Hot glue at 180 °C and 7.4 bar, or 15.5 bar behind a blockage, leaves the printer through this part, and should form a line no wider than 2 mm. It screws up through a 6.4 mm hole in a plastic floor 6 mm thick into a metal body with an M6 thread 10 mm deep, and has to pull the two together. A neighbouring brick hangs 5.6 mm below the floor's underside, and the tip must stay well below that, clear of blobs. One is needed a year.

A line under 2 mm wide suggests a 1.5 mm bore. It is that narrow only for the last 4 mm; above, the way is 3.0 mm wide, so that the glue meets little resistance before the tip.

The tip is 10 mm under the floor, 4.4 mm lower than the neighbouring brick. It ends in a flat 3 mm across, below a cone that leaves room round the fresh line.

The thread reaches 14 mm above the shoulder. Six of those pass the floor and 8 mm grip the body, ending 2 mm short of the thread's end, so the shoulder always seats first and clamps the floor. A relief 4.6 mm across and 2 mm long lets the thread run out before the shoulder.

Brass conducts heat to the tip and turns easily. It is made from 8 mm hexagon bar, which leaves a hexagon 4 mm high for the spanner without any milling.

The part in OpenSCAD (millimetres):

```openscad
// Nozzle. Shoulder at z = 0, M6 above it.

$fn = 96;

NOZZLE_L = 10;
NOZZLE_AF = 8;
NOZZLE_HEX = 4;
NOZZLE_CONE = 7;
NOZZLE_TIP = 3;
NOZZLE_BORE = 1.5;
NOZZLE_WAY = 3;
NOZZLE_LAND = 4;
THREAD_D = 6;
THREAD_L = 14;
THREAD_LEAD_IN = 0.7;
RELIEF_D = 4.6;
RELIEF_L = 2;

eps = 0.01;

r = THREAD_D / 2;
point = (NOZZLE_WAY - NOZZLE_BORE) / 2 / tan(59);

module profile() {
    polygon([
        [NOZZLE_BORE / 2, -NOZZLE_L],
        [NOZZLE_TIP / 2, -NOZZLE_L],
        [NOZZLE_CONE / 2, -NOZZLE_HEX],
        [NOZZLE_AF, -NOZZLE_HEX],
        [NOZZLE_AF, 0],
        [RELIEF_D / 2, 0],
        [RELIEF_D / 2, RELIEF_L],
        [r, RELIEF_L],
        [r, THREAD_L - THREAD_LEAD_IN],
        [r - THREAD_LEAD_IN, THREAD_L],
        [NOZZLE_WAY / 2, THREAD_L],
        [NOZZLE_WAY / 2, NOZZLE_LAND - NOZZLE_L + point],
        [NOZZLE_BORE / 2, NOZZLE_LAND - NOZZLE_L]
    ]);
}

module nozzle() {
    intersection() {
        rotate_extrude() profile();
        cylinder(r = NOZZLE_AF / 2 / cos(30), h = 2 * (THREAD_L + eps), center = true, $fn = 6);
    }
}

nozzle();
```
